- Seals the two side covers on a robot's fork, which house the wrist's belts. There is one on each side, and the sides mirror each other about X.
- Datum: the wrist's cross axis, with X along the fork.
- The fork's face is bounded by a line drawn tight round a 47.5 mm radius at (0, 0) and 19.5 mm radii at (232, ±28).
- Openings in it: a round recess at (0, 0), 79.5 mm across on the side where it is larger, and a room from X 76 to 238, ±37 mm wide.
- Stiff cast covers, held by M4 screws at (14, ±42), (85, ±42), (169, ±42) and (243, ±30), leave a gap of 1.25 mm.
- Dust, splashes and traces of grease; IP54. Covers come off for belt changes.
- 600 a year.

With a 1.25 mm gap under stiff covers, a thin solid rubber works. I take NBR, which stands grease, 1.5 mm thick, so the gap squeezes it by 17%. It is cut from sheet on a steel-rule die in one stroke, holes included.

The outside follows the edge of the fork's face and is flush with it as cut. Rubber keeps its volume, so the squeeze pushes this edge out by about 1 mm (0.25 x 11 / 1.25, half of it to each side), as a soft bead along the joint. The opening is drawn round a 36.5 mm radius at the axis and 8 mm radii at (228, ±28). The band is then at least 11 mm wide and holds its shape when it is handled. The eight screws pass through it in 4.5 mm holes, which also hold it in place while the cover goes on. The narrowest rubber beside a hole is about 3 mm, both inside and outside, so each screw is sealed off from the belt room. The outline is symmetrical about X, so one die serves both sides.

CAD program (build123d, mm):

```python
"""Fork gasket."""

import math
from dataclasses import dataclass
from build123d import *

GASKET_SHEET, GASKET = 1.5, 1.25  # rubber of 40 Shore under the stiff covers: as cut, and as squeezed
FORK_R = 48
FORK_END = 252
FORK_HALF = 56
FORK_SIDE = ((0, 0, FORK_R), (FORK_END - 20, 20 - FORK_R, 20), (FORK_END - 20, FORK_R - 20, 20))
COVER_SCREWS = tuple((x, side * z) for x, z in ((14, 42), (85, 42), (169, 42), (243, 30)) for side in (1, -1))
THREADS = {3: (0.5, 3.4, 6.5, 5.5, 2.5), 4: (0.7, 4.5, 8, 7, 3), 5: (0.8, 5.5, 10, 8.5, 4), 6: (1, 6.6, 11, 10, 5), 8: (1.25, 9, 15, 13, 6), 10: (1.5, 11, 18, 16, 8), 12: (1.75, 13.5, 20, 18, 10)}


def up(z, x=0, y=0):
    return Plane((x, y, z), (1, 0, 0), (0, 0, 1))


def near(y, x=0, z=0):
    """Faces -Y; its own y is Z."""
    return Plane((x, y, z), (1, 0, 0), (0, -1, 0))


def far(y, x=0, z=0):
    """Faces +Y; its own y is -Z."""
    return Plane((x, y, z), (1, 0, 0), (0, 1, 0))


def grown(circles, by):
    return tuple((x, y, r + by) for x, y, r in circles)


def taut(circles):
    """The face inside a band that lies taut round the circles."""
    if len(circles) == 1:
        x, y, r = circles[0]
        return Face(Wire.make_circle(r, up(0, x, y)))
    pairs = list(zip(circles, (*circles[1:], circles[0])))
    normals = [math.atan2(b[1] - a[1], b[0] - a[0]) - math.acos((a[2] - b[2]) / math.dist(a[:2], b[:2])) for a, b in pairs]
    on = lambda c, t: Vector(c[0] + c[2] * math.cos(t), c[1] + c[2] * math.sin(t))
    edges = []
    for (a, b), come, go in zip(pairs, (normals[-1], *normals), normals):
        sweep = (go - come) % math.tau if a[2] > 0 else -((come - go) % math.tau)
        edges += [Edge.make_three_point_arc(on(a, come), on(a, come + sweep / 2), on(a, go)), Edge.make_line(on(a, go), on(b, go))]
    return Face(Wire(edges))


def prism(plane, circles, start, end):
    """The outline on that plane, from one height above it to another."""
    return Solid.extrude(plane.offset(start) * taut(circles), plane.z_dir * (end - start))


def rod(plane, d, start, end, x=0, y=0):
    return prism(plane, ((x, y, d / 2),), start, end)


def spun(plane, profile):
    """A profile of (radius, height) turned about the plane's normal."""
    return plane * Solid.revolve(Face(Wire.make_polygon([(r, 0, z) for r, z in profile])), 360, Axis.Z)


@dataclass(frozen=True)
class Holes:
    """Drilled holes, depth to the end of the full diameter. thread: tapped so deep; sunk: counterbored to the plane from that height, seat across."""
    name: str
    on: Plane
    points: tuple
    d: float
    depth: float
    thread: float = 0
    sunk: float = 0
    seat: float = 0
    reamed: bool = False

    @property
    def drill(self):
        return round(self.d - THREADS[self.d][0] + 0.001, 1) if self.thread else self.d

    def cutters(self):
        r = self.drill / 2
        profile = [(0, -self.depth - 0.6 * r), (r, -self.depth)]
        profile += [(r, -self.thread), (self.d / 2, -self.thread)] if self.thread else []
        profile += [(self.d / 2, 0), (self.seat / 2, 0), (self.seat / 2, self.sunk), (0, self.sunk)] if self.sunk else [(self.d / 2, 0.1), (0, 0.1)]
        hole = spun(Plane.XY, profile)
        return [hole.moved(self.on.location * Pos(x, y)) for x, y in self.points]

    def listed(self):
        """The threads, as a bought unit lists them."""
        spot = lambda x, y, z: [round(v, 3) for v in self.on.from_local_coords((x, y, z))]
        return [{"male": False, "d": self.d, "pitch": THREADS[self.d][0], "from": spot(x, y, 0), "to": spot(x, y, -self.thread)} for x, y in self.points]


@dataclass(frozen=True)
class Screws:
    """Screws through a joint. The plane is the joint's face and looks toward the heads, which bear grip above it; packing of that is a gasket or a ring.
    All carry a patch that locks them, and seals those whose holes go through."""
    on: Plane
    points: tuple
    d: int
    length: int
    grip: float
    head: str = "ISO4762"
    painted: bool = False
    packing: float = 0

    @property
    def thick(self):
        return self.grip - self.packing

    @property
    def size(self):
        return f"{self.head} M{self.d}x{self.length}"

    @property
    def piece(self):
        return f"{'Painted screw' if self.painted else 'Button screw' if self.head == BUTTON else 'Cap screw'} M{self.d}x{self.length}"

    def tapped(self, name, through=0, on=None):
        pitch = THREADS[self.d][0]
        thread = math.ceil(through + 2 * pitch if through else self.length - self.grip + 2 * pitch)
        return Holes(name, on or self.on, self.points, self.d, thread + math.ceil(2 * pitch), thread)

    def passing(self, name, sunk=0, on=None):
        return Holes(name, (on or self.on).offset(self.thick), self.points, THREADS[self.d][1], self.thick + 0.5, sunk=sunk, seat=THREADS[self.d][2])

    def bosses(self, d, deep):
        """Metal round the tapped holes, so that none opens into the housing."""
        return [rod(self.on, d, -deep, 0, x, y) for x, y in self.points]

    def seats(self):
        return [self.on.location * Pos(x, y, self.grip) for x, y in self.points]


def gasketed(on, points, d, length, thick, head="ISO4762", painted=False):
    """Screws through a cover so thick, and its rubber gasket."""
    return Screws(on, points, d, length, thick + GASKET, head, painted, GASKET)


def machine(*features):
    """Cuts the features from the part that is being built."""
    for feature in features:
        add(feature.cutters(), mode=Mode.SUBTRACT, clean=False)


BUTTON = "ISO7380"
FORK_SIDES = (near(-FORK_HALF), far(FORK_HALF))
COVER_BOLTS = tuple(gasketed(side, COVER_SCREWS, 4, 12, 4, painted=True) for side in FORK_SIDES)


def holes_for(screws, x=0, y=0):
    return [((u + x, v + y, THREADS[screws.d][1] / 2),) for u, v in screws.points]


def plate(thick, outline, *openings, drilled=()):
    with BuildPart() as sheet:
        with BuildSketch():
            add(taut(outline))
            add([taut(opening) for opening in openings], mode=Mode.SUBTRACT)
        extrude(amount=thick)
        machine(*drilled)
    return sheet.part


def on(frame, plane, z=0, angle=0):
    return frame * plane.location * Pos(0, 0, z) * Rot(0, 0, angle)


def through(body, frame, clamp, high, *steps):
    """Stations in a clamp's bore, so far before and behind its middle."""
    sign = math.copysign(1, steps[-1] - steps[0] or 1)
    return [(body, on(frame, clamp.on), (0, step, high / 2), (0, sign, 0)) for step in steps]


outline = grown(FORK_SIDE, -0.5)
window = ((0, 0, 36.5), (228, -28, 8), (228, 28, 8))
screws = COVER_BOLTS[0]

result = plate(GASKET_SHEET, outline, window, *holes_for(screws))
```
